The deck plate of a 10 t cart runs 105 mm past the frame's upright end plate, which is 10 mm thick. Brackets under this overhang, 250 and 550 mm either side of the centreline at both ends, hold it up and also steady the top of the end panel. From the corner where the deck's underside meets the end plate, the panel's inner face is 140 mm out. The panel folds back to the deck's edge, flush with its top, with an inside radius of 7 mm, and the fold's underside is 5 mm above the deck's. Windows in the end plate begin 150 mm below the deck. A spread load puts about 1 kN on each bracket. That makes 480 a year.

A plain tapered plate carries this load, laser-cut and welded along two edges. It is 100 mm deep at the end plate, which stays 50 mm above the windows, and tapers to 30 mm at the panel.

With 1 kN at the deck's edge the root sees 0.105 kN m on 16.7 cm³, or 6 MPa. Strength therefore doesn't set the thickness. I use 10 mm S235, as thick as the end plate it is welded to.

The plate runs the full 140 mm, past the deck's edge, so that its blunt toe stands behind the panel and stops the top from being pushed in. The toe's upper corner is cut off by 5 mm, because a square one would foul the panel's inside bend.

The model, in build123d:

```python
"""Deck gusset. Carries the deck's end, and backs the end skirt's top."""

from build123d import *

LENGTH = 3600
SKIRT_T = 5
PLATE_T = 10
BEAM_END = 1645
END_ROOM = LENGTH / 2 - SKIRT_T - BEAM_END - PLATE_T
GUSSET_H = 100
GUSSET_TOE = 30


def outline(points):
    """A polygon; a third number rounds that corner."""
    if sum(a[0] * b[1] - b[0] * a[1] for a, b in zip(points, [*points[1:], points[0]])) < 0:
        points = points[::-1]
    with BuildSketch() as shape:
        Polygon(*[p[:2] for p in points], align=None)
        for x, y, radius in (p for p in points if len(p) == 3):
            fillet(shape.vertices().sort_by_distance((x, y, 0))[0], radius)
    return shape.sketch


def chamfered(points):
    """A closed profile in which a third number is the chamfer of that corner."""
    result = []
    for before, point, after in zip([points[-1], *points[:-1]], points, [*points[1:], points[0]]):
        corner = Vector(*point[:2])
        spots = [corner + (Vector(*other[:2]) - corner).normalized() * point[2] for other in (before, after)] if len(point) == 3 else [corner]
        result += [(round(p.X, 4), round(p.Y, 4)) for p in spots]
    return result


with BuildPart() as gusset:
    extrude(outline(chamfered([(0, 0), (0, -GUSSET_H), (END_ROOM, -GUSSET_TOE), (END_ROOM, 0, 5)])), amount=PLATE_T / 2, both=True)

result = gusset.part
```
